Design the piston of a vacuum cylinder that carries most of the weight of a robot's lift. Vacuum below it pulls it down, and it pulls a rope upward of it.
- Cylinder: honed aluminium, 50 mm bore, upright, open at the top.
- Vacuum: 85 kPa below atmosphere, so 167 N on the rope.
- The rope ends in an M5 stud with 12 mm of thread, on the cylinder's axis, which enters from above.
- Seal: an O-ring of 44 mm bore and 3 mm cord, in vacuum grease. It should drag little.
- Travel 370 mm, at up to 460 mm/s, for 10 million cycles.
- The cylinder leaves 40 mm for the piston's length.
- Clean room: no wear dust, no oil.
- 200 a year.

With 10 million strokes in an aluminium bore, the piston should slide without scoring if it touches. Acetal does that without oil, and it turns cleanly from bar.

The body is 49.7 mm across, 0.15 mm clear all round, and 26 mm long, about half the bore, to keep it from tilting. The ring sits 10 mm up in a groove 4 mm wide and 44.66 mm across. That leaves 2.67 mm for the 3 mm cord: an 11% squeeze, light for low drag.

The M5 thread is 15 mm deep. On 12 mm of engagement, 167 N over half of π × 5 × 12, or 94 mm² of thread, is 1.8 MPa, which acetal bears easily. The hole is blind, with over 9 mm of solid material below it, so no air leaks along the stud. Both rims have 1 mm chamfers to enter the bore.

The part in CadQuery (millimetres):

```python
"""Balance piston."""

import cadquery as cq

SQUEEZE = 0.11  # of the cord of the balance's greased piston ring: light, so that it drags little, yet the thinnest cord still seals
PITCH = {1.6: 0.35, 2: 0.4, 2.184: 0.454, 2.5: 0.45, 3: 0.5, 4: 0.7, 5: 0.8, 6: 1, 7: 1}  # 2.184 is #2-56 UNC
TAP_DRILL = {1.6: 1.25, 2: 1.6, 2.184: 1.75, 2.5: 2.05, 3: 2.5, 4: 3.3, 5: 4.2, 6: 5, 7: 6}
BALANCE_BORE = 50
PISTON_L = 26
BALANCE_CORD = 3


def ring_groove(bore, cord):
    return round(bore - 2 * cord * (1 - SQUEEZE), 2)


PISTON_D, PISTON_SEAL_Z, PISTON_GROOVE = BALANCE_BORE - 0.3, 10, ring_groove(BALANCE_BORE, BALANCE_CORD)

groove = (
    cq.Workplane("XY", origin=(0, 0, PISTON_SEAL_Z - 2))
    .circle(PISTON_D / 2 + 1)
    .circle(PISTON_GROOVE / 2)
    .extrude(4)
)

piston = (
    cq.Workplane("XY")
    .circle(PISTON_D / 2)
    .extrude(PISTON_L)
    .edges("%CIRCLE")
    .chamfer(1)
    .cut(groove)
    .faces(">Z")
    .workplane(origin=(0, 0, PISTON_L))
    .hole(TAP_DRILL[5], 15 + round(2 * PITCH[5], 1))
    .faces(">Z")
    .workplane(origin=(0, 0, PISTON_L))
    .hole(5, 15)
)

result = piston
```
